The switchgear of a battery tower's control unit is mounted on this part outside the case, then lowered in. Fuses, output bars and wires are fitted once it is inside. Positions (x, y) are from the case's middle, heights from the mounting face.

- Fixing: M6 screws from above at (±147, −47) and (±147, 123), into two rails along y, 24.5 mm wide and 12.5 mm high, on the case's floor.
- Insulators, M6: x 0 and 100, y −9 and 51.
- Contactors, M5: x −30 and 50, y 100 and 148.
- M4 units: (100, 98), (100, 150), (−77, 149), (−113, 111), (100, −39), (100, −149), (−70, 24), (−70, 78).
- Circuit board: clinched standoffs, hole 4.2 mm, at x −132 and 42, y −148 and −44; snap-in rests, hole 4 mm, at (−72, −55) and (−33, −41).
- Breaker: on an upright 150 mm rail whose back is at x −198.5. M4 screws at y 2 and 127, height 54.5. A finger works its toggle up or down with 50 N, 90 mm in front of the rail's back.
- Wires must be tied down.
- Inside the case, x ±258 is free while the plate goes in, except that the start button and aerial reach in to x −228 at y −115 to −35, and the interface board to x 244 at y −124 to 32. The breaker's toggle ends at x −288.5, in a window in the case's side, so the plate is lowered 33 mm to the right of its place and slid left, the last 25 mm on its rails. Later the stacking connector's plug stands on the right from x 204, at y −127 to 96.
- 2,000 a year.

Twenty-six fixing points on one level and two on an upright call for a punched sheet with one tab bent up. Galvanised 1.5 mm steel needs no paint, so the metal units are earthed through their screws.

The plate is 380 × 330 mm. On the flat, the threads are collars drawn downward, 3 mm deep or more, which keep the top flat and save loose nuts that nobody could reach later.

The tab rises 72 mm at the left edge, with its outer face at x −198.5 for the breaker's rail. It is 154 mm wide. The toggle's 50 N at 90 mm gives 4,500 N mm on a section modulus of 58 mm³, so 78 MPa at the bend.

Seventeen pairs of 6 × 3 mm slots take cable ties along the wire routes. The loaded plate slides the last 25 mm to its threads, and its collars stay 6 mm or more clear of the rails. The four fixing holes are 6.6 mm, so they line up easily.

The model, in CadQuery:

```python
"""Support plate. x and y are from the case's middle, z from the case's underside: the mounting face lies at z = 15.5."""

import cadquery as cq

SIDES = (1, -1)
CORNERS = [(sx, sy) for sx in SIDES for sy in SIDES]
CLEAR = {3: 3.4, 4: 4.5, 5: 5.5, 6: 6.6, 16: 17.5}  # ISO 273 clearance holes
T = 1.5
COLLAR_HS = {4: 1.5, 5: 1.5, 6: 1.8}  # by thread, as high as the hole's metal gives
ROW_Y = 85
CONTACT_Y = 30
FUSE_PITCH = 100
SUPPORT_RAIL_H = 12.5
SUPPORT_Z = T + SUPPORT_RAIL_H
STANDOFF_D = 4.2
BAY_MID = 70
SUPPORT_RAIL_X, SUPPORT_RAIL_Y, SUPPORT_X, SUPPORT_Y0, SUPPORT_Y1 = 147, 38, 190, -160, 170
SUPPORT_TOP = SUPPORT_Z + T
BREAKER_X = -206
BREAKER_Y = 64.5
DIN_W, DIN_H, DIN_L, DIN_SCREW_Y = 35, 7.5, 150, 62.5  # EN 60715 top hat rail
FUSE_X, PLUS_Y = 50, -9
FUSE_IN, FUSE_OUT, MINUS_Y = FUSE_X + FUSE_PITCH / 2, FUSE_X - FUSE_PITCH / 2, PLUS_Y + 2 * CONTACT_Y
SENSOR_AT = (-70, MINUS_Y)
SENSOR_EARS = [(0, 27), (0, -27)]
CONTACTOR_X = 10
CONTACTOR_YS = (100, 148)
CONTACTOR_EAR = 40
RELAY_AT = (100, 124)
RELAY_EARS = [(0, 26), (0, -26)]
RESISTOR_AT = (-95, 130)
RESISTOR_EARS = [(18, 19), (-18, -19)]
CONVERTER_AT = (100, -94)
CONVERTER_EARS = [(0, 55), (0, -55)]
MASTER_AT = (-45, -96)
MASTER_HOLES = [(sx * 87, sy * 52) for sx, sy in CORNERS]
MASTER_RESTS, REST_HOLE = [(-27, 41), (12, 55)], 4  # of nylon, under the string's terminals
TIES = {  # pairs of slots in the support plate, and the axis along which the wires pass
    "string 1": (-44, 14, "Y"), "string 2": (-25, 70, "X"), "string 3": (45, 70, "X"), "sensor tie": (-98, 14, "Y"),
    "coils 1": (-114, 20, "Y"), "coils 2": (-68, 94, "X"), "coils 3": (-33, 124, "X"), "coils 4": (54, 124, "X"),
    "signal 1": (166, -72, "Y"), "signal 2": (166, -120, "Y"), "signal 3": (134, -151, "X"), "signal 4": (70, -151, "X"), "earth tie": (181, -108, "Y"),
    "fan 1": (-168, 145, "Y"), "fan 2": (-168, 5, "Y"), "start": (-175, -80, "X"), "aerial tie": (-175, -115, "X")}


def collars(body, sheet, way, d, places):
    """Tapped holes from a face of the sheet, their collars drawn out beyond its other face; way is the sign along the normal."""
    h = COLLAR_HS[d]
    necks = sheet.workplane(offset=way * T).pushPoints(places).circle((d + T) / 2).extrude(way * h)
    bores = sheet.pushPoints(places).circle(d / 2).extrude(way * (T + h))
    return body.union(necks).cut(bores)


def about(centre, places):
    return [(centre[0] + u, centre[1] + v) for u, v in places]


SUPPORT_SCREWS = [(sx * SUPPORT_RAIL_X, SUPPORT_RAIL_Y + sy * ROW_Y) for sx, sy in CORNERS]
INSULATORS = [(x, y) for y in (PLUS_Y, MINUS_Y) for x in (FUSE_OUT, FUSE_IN)]
CONTACTOR_SCREWS = [(CONTACTOR_X + s * CONTACTOR_EAR, y) for y in CONTACTOR_YS for s in SIDES]

x = BREAKER_X + DIN_H  # outer face of the breaker flange
flange_top = BAY_MID + DIN_W / 2
top = cq.Workplane("XY", origin=(0, 0, SUPPORT_TOP))

plate = (
    top.moveTo(0, (SUPPORT_Y0 + SUPPORT_Y1) / 2)
    .rect(2 * SUPPORT_X, SUPPORT_Y1 - SUPPORT_Y0)
    .extrude(-T)
    .edges("|Z")
    .fillet(5)
)

# Breaker flange, bent up with inner radius T
flange = (
    cq.Workplane("XZ", origin=(0, BREAKER_Y + DIN_L / 2 + 2, 0))
    .moveTo(-SUPPORT_X, SUPPORT_Z)
    .lineTo(x + 2 * T, SUPPORT_Z)
    .tangentArcPoint((x, SUPPORT_Z + 2 * T), relative=False)
    .lineTo(x, flange_top)
    .lineTo(x + T, flange_top)
    .lineTo(x + T, SUPPORT_Z + 2 * T)
    .tangentArcPoint((x + 2 * T, SUPPORT_TOP), relative=False)
    .lineTo(-SUPPORT_X, SUPPORT_TOP)
    .close()
    .extrude(DIN_L + 4)
)
plate = plate.union(flange)
plate = collars(plate, cq.Workplane("YZ", origin=(x, 0, 0)), 1, 4, [(BREAKER_Y + s * DIN_SCREW_Y, BAY_MID) for s in SIDES])

plate = (
    plate.pushPoints(SUPPORT_SCREWS).hole(CLEAR[6], T)
    .pushPoints(about(MASTER_AT, MASTER_HOLES)).hole(STANDOFF_D, T)
    .pushPoints(about(MASTER_AT, MASTER_RESTS)).hole(REST_HOLE, T)
)
plate = collars(plate, top, -1, 6, INSULATORS)
plate = collars(plate, top, -1, 5, CONTACTOR_SCREWS)
plate = collars(plate, top, -1, 4, about(RELAY_AT, RELAY_EARS) + about(RESISTOR_AT, RESISTOR_EARS) + about(CONVERTER_AT, CONVERTER_EARS) + about(SENSOR_AT, SENSOR_EARS))

plate = (
    plate.pushPoints([(u, v + s * 4) for u, v, axis in TIES.values() if axis == "X" for s in SIDES])
    .rect(6, 3)
    .cutBlind(-T)
    .pushPoints([(u + s * 4, v) for u, v, axis in TIES.values() if axis == "Y" for s in SIDES])
    .rect(3, 6)
    .cutBlind(-T)
)

result = plate
```
